A 60 A, 600 V site plug has three phase contacts, which electricians wire again and again with hand tools. Lengths run from the rear face of the plug's insulating floor.

- Forward: an 8 mm round contact passes the floor's 8.25 mm hole, countersunk to 9.2 mm behind, and ends at 68 mm.
- Behind: a round pocket, 17.25 mm across and 6 mm deep, has a flat 6.15 mm from the axis. A cover stops the part at 35.4 mm; leave 0.4 mm of float.
- Conductor: 13 to 21 mm² of stranded copper, stripped 25 mm, enters from behind.
- Clamping: two M6 set screws on the flat's side, 2.5 N m and up to 3,200 N each, press a plate 7.2 mm wide. It reaches 24 mm in from the back end and stops 4.1 mm past the axis. Its outer leg covers the last 11 mm, with a key hole 7 mm from that end.
- The socket pushes and pulls along the axis.
- 60,000 a year.

Contact and terminal are one piece, so the current crosses no joint between them. I turn it from free-cutting brass, then mill, drill and tap it. The 8 mm pin carries 60 A / 50 mm² = 1.2 A/mm².

The barrel is 17 mm across and 35 mm long, which leaves the 0.4 mm of float. Its shoulder takes the pull and its back end the push. A flat 6 mm from the axis stops it turning.

The well is a slot 8 mm wide, so the 7.2 mm plate shuts the strands in. With the plate fully down, 12.6 mm² is left, less than the smallest conductor. At 26 mm deep, it takes the whole stripped end.

I set the well 1.25 mm off centre, away from the screws. That leaves 4.5 mm of brass for their threads; a centred well would leave 3.25 mm. The screws sit 7 and 18 mm from the back end: the rear one under the key hole, the front one clear of the plate's outer leg.

The part in build123d (millimetres):

```python
"""Phase pin."""

from build123d import *

WALL = 3
PHASE_D = 8
PHASE_L = 65
TIP_ROUND = 0.3  # of the diameter
BARREL_D, BARREL_L = 17, 35
WELL_W, WELL_H, WELL_L, WELL_X = 8, 10.5, 26, -1.25  # a slot, so that the pressure plate shuts the strands in over all its travel
FLAT_X, FLAT_L, EDGE = 6, 7, 0.5
TERMINAL_D = 6
TERMINAL_Z = (17, 28)


def turned(*corners):
    """A solid of revolution about z through corners (r, z) or (r, z, fillet)."""
    with BuildPart() as part:
        with BuildSketch(Plane.XZ) as section:
            Polygon(*[c[:2] for c in corners], align=None)
            for r, z, radius in (c for c in corners if len(c) == 3):
                fillet(section.vertices().sort_by_distance((r, z))[0], radius)
        revolve(axis=Axis.Z)
    return part.part


d = PHASE_D
length = PHASE_L

r, tip = BARREL_D / 2, -length - WALL
with BuildPart() as part:
    add(turned((0, tip), (d / 2, tip, TIP_ROUND * d), (d / 2, 0, 0.4), (r - EDGE, 0), (r, EDGE), (r, BARREL_L), (0, BARREL_L)))
    with BuildSketch(Plane((WELL_X, 0, BARREL_L))):
        SlotOverall(WELL_H, WELL_W)
    extrude(amount=-WELL_L, mode=Mode.SUBTRACT)
    chamfer(part.edges().group_by(Axis.Z)[-1], EDGE)
    with Locations((FLAT_X, 0, 0)):
        Box(r, BARREL_D, FLAT_L, align=(Align.MIN, Align.CENTER, Align.MIN), mode=Mode.SUBTRACT)
    with BuildSketch(Plane.YZ):
        with Locations([(0, z) for z in TERMINAL_Z]):
            Circle(TERMINAL_D / 2)
    extrude(amount=r, mode=Mode.SUBTRACT)

result = part.part
```
